- Keeps a cycloid disc and its caged rollers from wandering along a crankshaft.
- It sits on a 15 mm journal with a 0.5 mm corner fillet, clamped between the end face of an eccentric and a tapered bearing's cone, 25 mm across.
- The eccentric is 25 mm in diameter and 1.5 mm off the crank axis.
- Beside it the disc orbits with the eccentric. The disc's bore is 35 mm with a 0.5 mm chamfer, and must stay covered all round.
- On the other side, a steel plate lies 1.5 mm from the eccentric's end face.
- It turns with the crank at 600 rpm against the disc, in grease, with only light side forces.
- 18,000 a year.

The disc's bore swings out to 17.5 + 1.5 = 19 mm from the crank axis, and its chamfer takes another 0.5. A washer of 42 mm diameter therefore laps at least 1.5 mm of flat face, or 1 mm if it hangs off centre on the journal.

It is 1 mm thick, which leaves 0.5 mm to the plate. The journal's fillet reaches 15 + 2 × 0.5 = 16 mm across, so a plain 16 mm bore clears it only when the washer is dead centre. Off centre, its sharp edge would ride up the fillet, by as much as 0.5 mm, and the bearing couldn't seat square. The bore therefore has a 0.6 mm x 45° chamfer on one face, measured after grinding, and that face goes against the eccentric. Even with the bore hard against the journal, the chamfer reaches 0.1 mm past the fillet. The washer also slides on the other way round, so the assembly sheet must show which face goes where.

The rim rubs at about 1.3 m/s, so the surface must be hard and smooth. At 18,000 a year I stamp it from spring steel strip that is already hardened, which avoids warping a thin ring in the furnace. A carbide countersink cuts the bore's chamfer, tumbling takes off the burr, and both faces are ground, since the washer's thickness sets where the bearing sits.

The part in CadQuery (millimetres):

```python
"""Thrust washer."""

import cadquery as cq

WASHER_OD, WASHER_BORE, WASHER_T = 42, 16, 1  # the washers lap the discs all round their bores, and guide discs and roller sets
outer_d = WASHER_OD
inner_d = WASHER_BORE
thickness = WASHER_T
bore_chamfer = 0.6  # after grinding; clears the journal's 0.5 fillet, so this face goes against the eccentric

result = (
    cq.Workplane("XY")
    .circle(outer_d / 2)
    .circle(inner_d / 2)
    .extrude(thickness)
    .faces("<Z")
    .edges(cq.selectors.RadiusNthSelector(0))
    .chamfer(bore_chamfer)
)
```
